Two parallel cranks draw a carriage's rollers off their rail, and this part makes them swing together. The crank axes lie 119 mm apart along y; the first is the datum. Each crank has a 14 mm arm with a 6 mm pin, and swings from -60° (shut) to +62° (open), measured from x. Shut, each crank pushes on with 0.87 N m. A fixed 8 mm pin at (13, 78) must end the swing both ways. A sprung 4.5 mm ball, pressing up from below at (13, 36), must hold both ends. Round each crank axis a 14 mm bush stands through the part's plane, and 4.7 mm of height is free between the base and the arms. 200 are needed a year.

All points of the part move on the same 14 mm arc as the crank pins, and that settles its features. A curved slot of 14 mm radius, 8.4 mm wide, rides over the fixed pin, and its ends stop the swing after 122°. Two 3.8 mm holes, at the ends of a like arc round the ball's place, catch the ball.

It is laser cut from 4 mm C45, which resists the dragging ball better than mild steel; the bearing holes and detents are made in a jig. Bearing holes of 6.05 mm run on the crank pins.

Near each end the outline is hollowed to pass the bushes, with about 0.6 mm left at the closest. At this neck, 10 mm wide, a crank's 0.87 N m on a 7 mm lever gives 124 N off centre, about 16 MPa.

CAD program (build123d, mm):

```python
"""Roller link. It lies under the crank arms, and the plunger's ball runs on its underside.

Its origin is on the underside, in the middle of the first crank pin's hole; LINK_PIN and LINK_DETENT are measured from the first crank's axis.
"""

from math import cos, degrees, radians, sin
from typing import NamedTuple
from build123d import *

UP = (0, 0, 1)
DOWN = (0, 0, -1)
RIGHT = (1, 0, 0)
BACK = (0, 1, 0)
ON = (Align.CENTER, Align.CENTER, Align.MIN)
PITCH = {3: 0.5, 4: 0.7, 5: 0.8, 6: 1, 8: 1.25, 12: 0.75, 16: 1.5}
LEAD_IN = 0.4


class Holes(NamedTuple):
    """One line of a hole table: mouths on the face, the way they are drilled, and the depth of the full size."""
    name: str
    d: float
    at: list
    way: tuple
    depth: float
    kind: str = "clear"  # clear, tap, ream, or flat for a flat floor
    blind: bool = False
    sink: float = 0
    counterbore: tuple = (0, 0)

    @property
    def core(self):
        return round(self.d - PITCH[self.d], 1) if self.kind == "tap" else self.d


def polar(r, angle):
    return r * cos(radians(angle)), r * sin(radians(angle))


def beside(at, r, angle):
    return tuple(a + b for a, b in zip(at, polar(r, angle)))


ROLLERS_Y = (-92, 27)
WHEELBASE = ROLLERS_Y[1] - ROLLERS_Y[0]
CRANK_PAST = 15
CRANK_SWING = 122
LINK_T = 4
CRANK_ARM_L = 14
CRANK_ARM_ANGLE = -45
PIN_D = 6
LINK_SHUT = CRANK_ARM_ANGLE - CRANK_PAST
LINK_PIN = (13, 78)
LINK_PIN_D = 8
LINK_SLOT_W = 8.4
LINK_DETENT = (13, 36)
LINK_END = [(15, 14, 12), (6, -6, 5), (-6, -6, 5), (-6, 3, 4), (2, 8, 6), (2, 19, 6), (-9, 26, 4)]  # hollowed for the crank's bush
LINK_CORNERS = LINK_END[::-1] + [(x, WHEELBASE - y, r) for x, y, r in LINK_END]
DETENT_D = 3.8
LINK_HOLES = [Holes("crank pins", PIN_D + 0.05, [(0, y, LINK_T) for y in (0, WHEELBASE)], DOWN, LINK_T, "ream"),
              Holes("detents", DETENT_D, [(*beside(LINK_DETENT, -CRANK_ARM_L, LINK_SHUT + turn), LINK_T) for turn in (0, CRANK_SWING)], DOWN, LINK_T)]


def aim(at, way, x=None):
    """A place whose Z points along way."""
    return Plane(origin=at, z_dir=way, x_dir=x or (BACK if abs(way[0]) == 1 else RIGHT if not way[0] else UP)).location


def drill(*table):
    """Cuts the lines of a hole table out of the part that is being built."""
    for h in table:
        with Locations(*(aim(at, h.way) for at in h.at)):
            Cylinder(h.d / 2, h.depth, align=ON, mode=Mode.SUBTRACT)
            if h.kind == "tap" and h.blind:
                Cylinder(h.core / 2, h.depth + 3 * PITCH[h.d], align=ON, mode=Mode.SUBTRACT)
            if h.counterbore[0]:
                Cylinder(h.counterbore[0] / 2, h.counterbore[1], align=ON, mode=Mode.SUBTRACT)
            if mouth := h.sink or (h.d + 2 * LEAD_IN) * (h.kind in ("ream", "seat") and h.d > 7):
                Cone(mouth / 2, h.d / 2 - 0.1, (mouth - h.d) / 2 + 0.1, align=ON, mode=Mode.SUBTRACT)


def rounded(corners):
    """A sketch through corners (x, y, radius)."""
    with BuildSketch() as sketch:
        Polygon(*((x, y) for x, y, _ in corners), align=None)
        for x, y, r in corners:
            fillet(sketch.vertices().sort_by_distance((x, y, 0))[0], r)
    return sketch.sketch


def link_slot():
    """The arc along which the stop pin passes; its ends stop the rollers shut and open."""
    trim = degrees((LINK_SLOT_W - LINK_PIN_D) / 2 / CRANK_ARM_L)
    with BuildSketch() as sketch:
        with BuildLine(mode=Mode.PRIVATE):
            arc = CenterArc(LINK_PIN, CRANK_ARM_L, 180 + LINK_SHUT + trim, CRANK_SWING - 2 * trim)
        SlotArc(arc, LINK_SLOT_W)
    return sketch.sketch


with BuildPart() as part:
    with BuildSketch():
        add(rounded(LINK_CORNERS))
        add(link_slot(), mode=Mode.SUBTRACT)
    extrude(amount=LINK_T, dir=UP)
    drill(*LINK_HOLES)

result = part.part
```
